- Encloses the air valves of a lifting arm, on the back of its column, in stone dust and splashes.
- Datum: the middle of the back, outer face; sizes are across, up and out.
- Column: two straps with 7 mm holes for M6 screws, on a 260 x 350 pattern.
- Inside: a 240 x 360 plate on stand-offs, M5 on 220 x 280, its face 14 mm out. The tallest unit reaches 182 mm beyond it.
- Door: 20 mm deep, hinged on the left with a 1 mm gap; it adds its depth to the room inside.
- Main air line: straight through both sides, M16, 48 up and 75 out.
- Top: one 32 mm tube connector, and five thin tubes in four grommets for 14 mm holes.
- Exhaust: the units blow off inside the cabinet, up to 800 l/min when the arm goes down fast.
- Load: about 7 kg of plate, units and door, shaken when the arm hits its stops.
- 50 a year.

The tallest unit ends 196 mm from the back. A body 180 deep, the gap and a 20 mm door give 199.8 inside, so the door just clears it. At 300 x 400 the body leaves 28.8 mm beside the plate for tubes and 18.8 above and below it.

The body is one piece of 1.2 mm DC01, laser-cut with all its holes and folded up on four sides. The folds stiffen the sheet enough for 7 kg, and one blank needs no tooling at fifty a year. Sides that end where their folds do would leave a slit 1.7 mm wide at each of the four corners, over the full 180 mm from back to rim. It would let in dust and splashes, and leave the left side, which carries the door, held by its fold alone. So above the folds each side is 1.2 mm longer at both ends, the sides meet edge to edge, and the corners are welded over their whole length. The weld also fills the 2.4 mm notch that the folds need at the foot of each corner.

The back has 8.7 mm holes for pressed-in M6 nuts, so the cabinet can be screwed on from behind, and 7.1 mm ones for the stand-offs. Tubes leave through the top: 32.5 for the connector, and four 14 mm holes near the sides. The main line has a 16.5 hole in each side. The left side has 2.7 pilots for the hinge screws, the right one two 4 mm vents. It is powder-coated.

The 1 mm gap round the door would let in dust and splashes too. So the door's designer is asked for a rubber strip, stuck inside the door's rim and standing 4 mm out of it, which laps 3 mm inside the body. He or she is also asked to close and weld the door's corners like these, as they have the same slits over its 20 mm. An open gap would let the exhaust out through its 1400 mm²; the two vents have only 25 mm², and with the gap closed the air would force the door. So the body has a 60 mm hole in the middle of its underside, 90 out, covered with gauze: half open, that gives 1400 mm² again.

CAD program (FreeCAD, mm):

```python
"""Cabinet."""

import FreeCAD as App
import Part
from FreeCAD import Vector


def corners(across, up):
    return [(i * across / 2, j * up / 2) for i in (-1, 1) for j in (-1, 1)]


PORT = 16
SHEET = 1.2
CASE = (300, 400)
CABINET_DEPTH = 180
DOOR_GAP = 1
CASE_BOLTS = (260, 350)
CASE_STUDS = (220, 280)
CLINCH_HOLE = 8.7
STANDOFF_HOLE = 7.1
HINGE_AT, HINGE_HOLES, TAPPING_HOLE = (-130, 130), (18, 24), 2.7
CABINET_VENTS = [(-105, 70), (-128, 70)]
MULTI_D, GROMMET_HOLE = 32, 14
CABINET_MULTI, CABINET_GROMMETS, CABINET_PORT = (90, 110), [(115, 40), (-115, 40), (-115, 65), (-115, 90)], (48, 75)  # across and out; up and out on the sides
EXHAUST_D, EXHAUST_OUT = 60, 90  # hole in the middle of the underside, covered with gauze
X = Vector(1, 0, 0)
Y = Vector(0, 1, 0)
Z = Vector(0, 0, 1)


def drill(shape, d, depth, way, *places):
    """Holes that start at places, on a face that looks along way."""
    return shape.cut([Part.makeCylinder(d / 2, depth, Vector(*place), -way) for place in places])


def rounded_block(span, length, bottom, top, radius):
    """A block along y, with its two long bottom edges rounded."""
    block = Part.makeBox(span, length, top - bottom, Vector(-span / 2, -length / 2, bottom))
    edges = [e for e in block.Edges
             if abs(e.CenterOfMass.z - bottom) < 1e-4 and abs(e.CenterOfMass.x) > span / 4]
    return block.makeFillet(radius, edges)


def channel(span, length, depth, t):
    """A sheet folded up at both edges, with an inside radius of one thickness."""
    outside = rounded_block(span, length, 0, depth, 2 * t)
    return outside.cut(rounded_block(span - 2 * t, length, t, depth, t))


def tray(size, depth):
    """Four flanges folded up from a flat bottom."""
    sides = channel(size[0], size[1] - 4 * SHEET, depth, SHEET)
    ends = channel(size[1], size[0] - 4 * SHEET, depth, SHEET).rotated(Vector(0, 0, 0), Z, 90)
    return sides.fuse(ends).removeSplitter()


def hinge_holes(edge, way):
    """Where a hinge's leaf is screwed to the side of a tray, whose rim is at edge."""
    return [(y + s * HINGE_HOLES[1] / 2, edge + way * (HINGE_HOLES[0] - DOOR_GAP) / 2) for y in HINGE_AT for s in (-1, 1)]


def case(depth):
    shape = tray(CASE, depth)
    shape = drill(shape, CLINCH_HOLE, SHEET, Z, *((x, y, SHEET) for x, y in corners(*CASE_BOLTS)))
    shape = drill(shape, STANDOFF_HOLE, SHEET, Z, *((x, y, SHEET) for x, y in corners(*CASE_STUDS)))
    return drill(shape, TAPPING_HOLE, SHEET, -X, *((-CASE[0] / 2, y, z) for y, z in hinge_holes(depth, -1)))


cabinet = case(CABINET_DEPTH)

# Above the folds the sides meet edge to edge, and the welds are drawn with them; the notch at each corner's foot is filled in welding
height = CABINET_DEPTH - 2 * SHEET
inside = Part.makeBox(CASE[0] - 2 * SHEET, CASE[1] - 2 * SHEET, height,
                      Vector(-CASE[0] / 2 + SHEET, -CASE[1] / 2 + SHEET, 2 * SHEET))
welds = [Part.makeBox(2 * SHEET, 2 * SHEET, height, Vector(x - SHEET, y - SHEET, 2 * SHEET)).cut(inside)
         for x, y in corners(CASE[0] - 2 * SHEET, CASE[1] - 2 * SHEET)]
cabinet = cabinet.multiFuse(welds).removeSplitter()

cabinet = drill(cabinet, MULTI_D + 0.5, SHEET, Y, (CABINET_MULTI[0], CASE[1] / 2, CABINET_MULTI[1]))
cabinet = drill(cabinet, GROMMET_HOLE, SHEET, Y, *((x, CASE[1] / 2, z) for x, z in CABINET_GROMMETS))
cabinet = drill(cabinet, 4, SHEET, X, *((CASE[0] / 2, y, z) for y, z in CABINET_VENTS))
cabinet = drill(cabinet, PORT + 0.5, CASE[0], X, (CASE[0] / 2, *CABINET_PORT))
cabinet = drill(cabinet, EXHAUST_D, SHEET, -Y, (0, -CASE[1] / 2, EXHAUST_OUT))

result = cabinet
Part.show(result)
```
